- The hinge of a two-blade pocket knife: both blades turn on it through 175°, each on its own.
- It passes, in order, through a 2.8 mm bolster, a 0.8 mm brass liner, a 2.3 mm well, a 0.8 mm liner, a 2.3 mm well, a 0.8 mm liner and a 2.8 mm bolster: 12.6 mm in all. The bores will be made to suit it.
- Each well holds a blade tang 2.26 mm thick. The tang's nearest working face stands only 4.1 mm from the pin's centre.
- Worst load: 850 N from one blade, carried by the plates on either side of its well.
- It holds the sides together, lies flush in both nickel silver bolsters, and should hardly show.
- Sweat, water, a drop of oil.
- 20,000 a year.

The 850 N acts in one well, so the pin is in double shear. A 2.96 mm shank sees 850 / (2 × 6.88) = 62 MPa. In a 3 mm bore it bears on a 0.8 mm liner with at most 177 MPa; a 2 mm pin would raise that to 266 MPa. The tang keeps 2.6 mm of steel between bore and working face.

The 0.04 mm of play lets the blades turn without rattle.

Each end has a conical head, 4.4 mm across at 60° and about 1.25 mm deep. The cone locks the bolsters against spreading, yet leaves over half their thickness as straight bore.

I make it of nickel silver, like the bolsters, so the heads almost vanish when polished. One head is cold formed from wire and the shank is ground to size. The other head is spun in place, after which both are dressed flush to 12.6 mm.

The model, in CadQuery:

```python
"""Pivot pin."""

from math import radians, tan
import cadquery as cq

COVER_T = 2.8  # bolsters and scales
LINER_T = 0.8
SPRING_T = 2.3
SIDE_T = COVER_T + LINER_T
STACK_T = 2 * (SIDE_T + SPRING_T) + LINER_T
PIVOT_D, PIVOT_PLAY = 3, 0.04
PIVOT_HEAD_D, PIVOT_HEAD_ANGLE = 4.4, 60


def countersunk_head(d, head_d, angle):
    return [(0, 0), (head_d / 2, 0), (d / 2, (head_d - d) / 2 / tan(radians(angle / 2)))]


def revolved(profile):
    return cq.Workplane("XZ").polyline(profile).close().revolve(360, (0, 0, 0), (0, 1, 0))


head = countersunk_head(PIVOT_D - PIVOT_PLAY, PIVOT_HEAD_D, PIVOT_HEAD_ANGLE)
length = STACK_T

result = revolved(head + [(r, length - z) for r, z in reversed(head)])
```
